Mounted ahead of a drone's body, this housing holds a stereo camera and carries instruments below. Datum: the middle of the body board's front edge, at its underside; y forward, z up, mm.

- Board: 1.6 thick, M3 holes at (±22, -7.5). Its prongs leave a bay 63 wide ahead of the edge.
- Camera: body 44 x 36 x 13.7, the front of it at y = 71.8; a nose 61.4 wide and 17.4 high stands ahead of that. A USB plug and cable leave rearward.
- Lid: 62 x 71, with M2.5 screws at x = ±27, y = 4.5 and 67.5.
- Instrument: 100 g, M3 screws from below on a 20 square centred at y = 18.5. Its mounting face may lie at most 5 below the datum.
- A knock on the camera is held by a separate stay, but pushes the housing rearward with 87 N.
- The pilot should recognise the front from afar.
- Yearly quantity: 200.

A box of this size at 200 a year doesn't repay a mould. Filament printing in yellow PETG needs no tool, takes knocks and marks the front by its colour.

It prints lying on its flat underside. The floor is 2.4 mm thick and the walls 2 mm, and the front is open for the camera. At 62 mm wide the case has 0.5 mm on each side in the bay.

Two lugs, 10 mm wide and 9 mm high, lie on top of the board and take the M3 bolts. The knock leaves 87 / 2, about 44 N, on each. They run on 12 mm inside the case and down to the floor, so the force doesn't hang on the thin rear wall. Only the lugs need print supports.

Four 8.5 mm bosses in the floor hold M3 inserts, set from below, for the instrument. Corner blocks, 8 mm square, hold the lid's M2.5 inserts. The camera's cable leaves by a notch 8 mm wide in the rear wall.

The part in FreeCAD (millimetres):

```python
"""Payload case."""

import FreeCAD as App
import Part
from FreeCAD import Vector
import math

PLATE_T = 1.6
BOARD_Z = 48  # underside of the power board
BOARD_TOP = BOARD_Z + PLATE_T
M3_CLEAR = 3.4
LEAD_IN = 0.3
M3_INSERT_D = 4
INSERT_SEAT = 7
M25_INSERT_D, M25_INSERT_L = 3.5, 4
NOSE_Y = 43.5
CASE_W, CASE_H, CASE_FROM, CASE_TO = 62, 18, NOSE_Y + 0.5, 115
CASE_FLOOR, CASE_WALL, CASE_LID = 2.4, 2, 1.6
LUG_W, LUG_H, LUG_OUT, LUG_IN = 10, 9, 15, 12  # lugs that lie on the power board
CASE_Z = BOARD_Z - CASE_FLOOR
CASE_BOLTS = [(-22, 36), (22, 36)]
CASE_SCREWS = [(x, y) for x in (-27, 27) for y in (CASE_FROM + 4, CASE_TO - 4)]
MOUNT_Y, MOUNT_PITCH, MOUNT_BOSS_D = 62, 20, 8.5  # the payload's mount in the floor: four M3 on the standard 20 x 20 square


def four(x, y):
    return [(sx * x, sy * y) for sx in (-1, 1) for sy in (-1, 1)]


MOUNT_HOLES = [(x, MOUNT_Y + y) for x, y in four(MOUNT_PITCH / 2, MOUNT_PITCH / 2)]


def prism(corners, z, height):
    """Extrude an outline of square corners, each given as (x, y, radius)."""
    points = [Vector(x, y, z) for x, y, _ in corners]
    ends, edges = [], []
    for i, (_, _, r) in enumerate(corners):
        p = points[i]
        u = (points[i - 1] - p).normalize()
        v = (points[(i + 1) % len(points)] - p).normalize()
        a, b = p + u * r, p + v * r
        ends.append((a, b, p + (u + v) * (r * (1 - math.sqrt(0.5)))))
    for i, (a, b, middle) in enumerate(ends):
        if corners[i][2] > 0:
            edges.append(Part.Arc(a, middle, b).toShape())
        edges.append(Part.LineSegment(b, ends[(i + 1) % len(ends)][0]).toShape())
    return Part.Face(Part.Wire(edges)).extrude(Vector(0, 0, height))


def make_payload_case():
    """Origin: its underside, at the middle of the rear wall's outer face, 0.5 ahead of the brief's datum and 2.4 below it.
    The constants above count y from the drone's middle and z from the ground."""
    length, high, seat = CASE_TO - CASE_FROM, CASE_H - CASE_LID, BOARD_TOP - CASE_Z
    outer = CASE_W / 2
    inner = outer - CASE_WALL
    post = outer - 8  # inner side of the 8 x 8 screw posts

    floor = prism([(-outer, 0, 2), (outer, 0, 2), (outer, length, 0), (-outer, length, 0)], 0, CASE_FLOOR)
    half = [
        (outer, 0, 2),
        (outer, length, 0),
        (post, length, 2),
        (post, length - 8, 2),
        (inner, length - 8, 0),
        (inner, 8, 0),
        (post, 8, 2),
        (post, CASE_WALL, 0),
    ]
    walls = prism(half + [(-x, y, r) for x, y, r in reversed(half)], CASE_FLOOR, high - CASE_FLOOR)

    solids = [walls]
    for x, _ in CASE_BOLTS:
        left, right = x - LUG_W / 2, x + LUG_W / 2
        solids.append(prism([(left, -LUG_OUT, 3), (right, -LUG_OUT, 3), (right, 0, 0), (left, 0, 0)], seat, LUG_H))
        # the lugs run on inside, down to the floor
        solids.append(Part.makeBox(LUG_W, LUG_IN, seat + LUG_H, Vector(left, 0, 0)))
    for x, y in MOUNT_HOLES:
        solids.append(Part.makeCylinder(MOUNT_BOSS_D / 2, INSERT_SEAT + 1.2, Vector(x, y - CASE_FROM, 0)))
    case = floor.multiFuse(solids).removeSplitter()

    cuts = []
    for x, y in CASE_SCREWS:
        top = Vector(x, y - CASE_FROM, high)
        down = Vector(0, 0, -1)
        cuts.append(Part.makeCylinder(M25_INSERT_D / 2, M25_INSERT_L + 2, top, down))
        cuts.append(Part.makeCone(M25_INSERT_D / 2 + LEAD_IN, M25_INSERT_D / 2, LEAD_IN, top, down))
    for x, y in CASE_BOLTS:
        cuts.append(Part.makeCylinder(M3_CLEAR / 2, LUG_H + 2, Vector(x, y - CASE_FROM, seat - 1)))
    # notch for the camera's cable
    cuts.append(Part.makeBox(8, 3 * CASE_WALL, 8, Vector(-4, -1.5 * CASE_WALL, high - 8)))
    for x, y in MOUNT_HOLES:
        base = Vector(x, y - CASE_FROM, 0)
        cuts.append(Part.makeCylinder(M3_INSERT_D / 2, INSERT_SEAT, base))
        cuts.append(Part.makeCone(M3_INSERT_D / 2 + LEAD_IN, M3_INSERT_D / 2, LEAD_IN, base))
    for tool in cuts:
        case = case.cut(tool)
    return case.removeSplitter()


result = make_payload_case()
Part.show(result)
```
